A servo motor sticks out of the open end of a robot's shoulder barrel. This part covers it against knocks, dust and weld spatter. The motor and its plugs are sealed themselves.

Measured from the barrel's end face, on its axis:
- The barrel is 106 mm in outer radius and 97 mm in inner radius.
- Downward and to the rear, the barrel runs into the robot's neck, whose side lies 2 to 6 mm behind the end face.
- The motor's square frame ends 35 mm out, and its 104 mm round encoder 65 mm out.
- The encoder's side plug needs a radius of about 85 mm, up to 58 mm out.
- The end face has four M4 threads on a 203 mm circle: front, rear, top, and 15° ahead of the bottom.
- It comes off for service with a hexagon key, from outside.
- No load but a knock.
- 200 a year, the same shape for years.

A deep round shell with a smooth outside, repeated for years, justifies a mould even at 200 a year. ABS is tough enough for knocks.

The drum matches the barrel's radius of 106 mm and is 76 mm deep. With a 3 mm wall this leaves 8 mm beyond the encoder. A shallower tail, 42 mm deep, runs on downward and to the rear, over the side of the neck. Its rim stands clear of the neck by 2 mm or more, and by over 10 mm at the neck's rounded rear edge, and that gap stays open. Inside, the tail is open to the drum, so dust and spatter can get in to the motor: as drawn, the cap misses that need. The drum's 3 mm wall must run on between drum and tail, down to the barrel's end face, so that the drum is closed all round. Its inner radius of about 103 mm still clears the encoder's plug at 85 mm.

The threads lie almost under the wall, so each screw goes down a notch 9 mm wide in the drum's side, onto an ear 3.5 mm thick at the rim. Short M4 screws then do, and the key has a straight way in. The notches are open outward and toward the closed end, so they leave the mould along its pull. The walls lean about 1° for the same reason.

There is no gasket face, as nothing inside needs one.

CAD program (CadQuery, mm):

```python
"""Shoulder cap, drawn where it stands on the robot's waist: x forward, y to the left, z up.

The barrel's axis runs along y through x = 190, z = 515. Its end face is at y = 108, and the cap's closed end looks to +y.
"""

import math
import cadquery as cq

SHOULDER_X, SHOULDER_Z = 190, 515
BARREL_R, BARREL_WALL, BARREL_Y = 106, 9, (-93, 108)
CAP_L, CAP_TAIL, CAP_TAIL_R, CAP_TAIL_L = 76, (-105, -123), 38, 42
COVER_WALL = 3


def bolt_circle(centre, pcd, angles):
    """A plane on the rim at each screw, with x toward the nearest side."""
    planes = []
    for a in map(math.radians, angles):
        out = cq.Vector(math.cos(a), 0, -math.sin(a))
        planes.append(cq.Plane(origin=cq.Vector(*centre) + out * (pcd / 2), xDir=out, normal=(0, 1, 0)))
    return planes


def teardrop(r, tip, tip_r, height):
    """Two circles and their tangents."""
    heading = math.atan2(tip[1], tip[0])
    lean = math.acos((r - tip_r) / math.hypot(*tip))

    def on_drum(angle):
        return r * math.cos(angle), r * math.sin(angle)

    def on_tip(angle):
        return tip[0] + tip_r * math.cos(angle), tip[1] + tip_r * math.sin(angle)

    return (
        cq.Workplane("XZ", origin=(SHOULDER_X, BARREL_Y[1] + height, SHOULDER_Z))
        .moveTo(*on_drum(heading + lean))
        .threePointArc(on_drum(heading + math.pi), on_drum(heading - lean))
        .lineTo(*on_tip(heading - lean))
        .threePointArc(on_tip(heading), on_tip(heading + lean))
        .close()
        .val()
    )


SEAT = (SHOULDER_X, BARREL_Y[1], SHOULDER_Z)
CAP_SCREWS = bolt_circle(SEAT, 2 * BARREL_R - BARREL_WALL, (0, 75, 180, 270))
COVER_EAR, COVER_HOLE, COVER_DRAFT, NOTCH_W, NOTCH_BOSS_R = 3.5, 4.8, 1, 9, 7.2


def cap_body(wall):
    r, end = BARREL_R - wall, CAP_L - wall
    tail_l, tail_r = CAP_TAIL_L - wall, CAP_TAIL_R - wall
    draft = tail_l * math.tan(math.radians(COVER_DRAFT))
    tail = cq.Workplane(
        obj=cq.Solid.makeLoft(
            [teardrop(r - 8, CAP_TAIL, tail_r, 0), teardrop(r - 8 - draft, CAP_TAIL, tail_r - draft, tail_l)], True
        )
    )
    tail = tail.faces(">Y").edges().fillet(12 - wall)
    drum = (
        cq.Workplane("XY", origin=SEAT)
        .polyline([(0, -20), (r + 0.35, -20), (r - 0.9, end - 24 + wall / 2), (r - 24, end), (0, end)])
        .close()
        .revolve(360, (0, 0), (0, 1))
        .edges("%CIRCLE")
        .fillet(12 - wall)
    )
    below = cq.Workplane("XZ", origin=SEAT).circle(2 * BARREL_R).extrude(30)

    def in_crease(edge):
        p = edge.positionAt(0.5) - cq.Vector(*SEAT)
        return abs(math.hypot(p.x, p.z) - r) < 1.2 and p.x < r / 2 and 1 < p.y < tail_l + 1

    # where the tail meets the drum
    return tail.union(drum).cut(below).edges().filter(in_crease).fillet(COVER_WALL + wall)


def cover_outside():
    """The outer form, with the notches along its side that the screws go down."""
    outside = cap_body(0)
    for ear in CAP_SCREWS:
        notch = (
            cq.Workplane(ear)
            .workplane(offset=COVER_EAR)
            .center(8, 0)
            .slot2D(16 + NOTCH_W, NOTCH_W)
            .extrude(CAP_L, taper=-COVER_DRAFT)
        )
        outside = outside.cut(notch)
    return outside


spread = CAP_L * math.tan(math.radians(COVER_DRAFT))
cavity = cap_body(COVER_WALL)
for ear in CAP_SCREWS:
    boss = cq.Solid.makeCone(NOTCH_BOSS_R, NOTCH_BOSS_R + spread, CAP_L + 1, ear.origin - ear.zDir, ear.zDir)
    cavity = cavity.cut(cq.Workplane(obj=boss))

shell = cover_outside().cut(cavity)
for ear in CAP_SCREWS:
    shell = shell.cut(cq.Workplane(ear).circle(COVER_HOLE / 2).extrude(COVER_EAR))

result = shell
```
